A telescopic loader boom pushes out its innermost tube with a small cylinder lying on top. Two lugs on that tube hold the end of the cylinder's rod.

- The 25 mm cross pin lies 56 mm above the tube's top face.
- The rod's eye is 25 mm wide, between the lugs.
- With the boom drawn in, the next tube's front edge stands 7 mm behind the pin and 40 mm below it. The lugs must not touch it.
- The boom's front face is 43 mm ahead of the pin, and the lugs may not overhang it.
- The cylinder has a 40 mm bore and works at up to 210 bar, so it pushes with 26.4 kN along the boom.
- Outdoor use; 120 lugs a year.

The next tube leaves no room for a foot under the pin, so the lug leans forwards. Its foot runs from 43 to 5 mm ahead of the pin, 38 mm long. From there the rear edge slopes back to the pin and passes the tube's front edge with about 2 mm to spare.

That short foot is the weakest section. The push makes 26.4 kN x 56 mm = 1.48 kN m on the pair; two 15 mm plates give 2 x 15 x 38² / 6 = 7,220 mm³, so bending is 205 MPa. S355 bears that, and 15 mm is still quick to cut by laser.

Round the pin the outline has a 24 mm radius, joined to the foot by straight tangents. The hole is reamed to 25 mm in a jig, through both lugs once they are welded to the tube, as the pin stands still in the lugs and turns in the eye.

The model, in FreeCAD:

```python
"""Inner lug.

The origin is on the pin's axis, in one face of the plate: x points down to the foot, y back along the boom.
The boom's own sizes below count back and up from the pin at its tip.
"""

import math
import FreeCAD as App
import Part
from FreeCAD import Vector

EYE_R = 24
RAM_PIN = 25
LUG_T = 15
NOSE_END = 165
INNER = (61, -28, 148)
MIDDLE_FRONT = 215
LOWER_PIN = (279, 204)
INNER_PIN = (208, LOWER_PIN[1])  # the small cylinder's rod holds the inner tube here


def polar(r, angle, about=(0, 0)):
    return about[0] + r * math.cos(math.radians(angle)), about[1] + r * math.sin(math.radians(angle))


def heading(a, b):
    return math.degrees(math.atan2(b[1] - a[1], b[0] - a[0]))


def belt(*circles):
    """The outline that runs anticlockwise over circles (x, y, r), tangent to each; a negative r is a hollow."""
    pairs = list(zip(circles, circles[1:] + circles[:1]))
    normals = [heading(a, b) - math.degrees(math.acos((a[2] - b[2]) / math.dist(a[:2], b[:2]))) for a, b in pairs]
    edges = []
    for (a, b), before, after in zip(pairs, normals[-1:] + normals, normals):
        turn = (after - before) % 360 - 360 * (a[2] < 0)
        if a[2]:
            points = [Vector(*polar(a[2], before + k * turn / 2, a), 0) for k in range(3)]
            edges.append(Part.Arc(*points).toShape())
        start = Vector(*polar(a[2], after, a), 0)
        end = Vector(*polar(b[2], after, b), 0)
        edges.append(Part.LineSegment(start, end).toShape())
    return Part.Face(Part.Wire(edges))


reach = INNER_PIN[1] - INNER[2]
left = MIDDLE_FRONT - 12 - INNER_PIN[0]
right = NOSE_END - INNER_PIN[0]

lug = belt((0, 0, EYE_R), (reach, right, 0), (reach, left, 0)).extrude(Vector(0, 0, LUG_T))
result = lug.cut(Part.makeCylinder(RAM_PIN / 2, LUG_T))
Part.show(result)
```
